- One of four rods that hold a resistor bank together. It clamps a ceramic column and, separately, carries an end plate at each end.
- Heights from the lower plate's inner face: the column with its springs runs from 61.5 to 503.5 mm; the upper plate's inner face is at 565 mm.
- Both plates are 2 mm thick, with bushes 7 mm high inside and 8 mm high outside.
- Bushes and the column's insulating sleeve have 10.5 mm bores.
- Nothing may reach the plates' flange edges, 40 mm outward from their inner faces.
- Loads: 1.9 kN of steady tension in the column, 5 kN locally across each plate, and 125 N of weight and jolts, spread along the column.
- Warm, dry, dusty air.
- 12,000 a year.

A 10.5 mm bore suits an M10 rod, so the check is whether M10 is strong enough. On the 565 mm span, 125 N spread along the column gives about 11 N m, or 110 MPa in the plain shank. Tension adds 24 MPa. Across a plate, 5 kN on the 58 mm² thread is 86 MPa. S235 bright bar bears all of these.

- The length is 615 mm. Each end stands 25 mm outward from the plate's inner face, enough for plate, bush, washers and a full nut, and stays 15 mm short of the flange edge.
- Each end is threaded for 105 mm. The column's end faces lie 86.5 mm from the rod ends, so its nuts can run all the way up and the thread runs out inside the column.
- The middle stays plain, which keeps the full section where bending is greatest.
- Ends have 1 mm chamfers to start the nuts.
- The rod is cut, threaded and zinc plated against rust.

The part in CadQuery (millimetres):

```python
"""Tie rod. Z = 0 is its lower end, 25 mm below the lower plate's inner face."""

import cadquery as cq

ROD_D = 10
ROD_L = 615
ROD_CHAMFER = 1

result = (
    cq.Workplane("XY")
    .circle(ROD_D / 2)
    .extrude(ROD_L)
    .edges("%CIRCLE")
    .chamfer(ROD_CHAMFER)
)
```
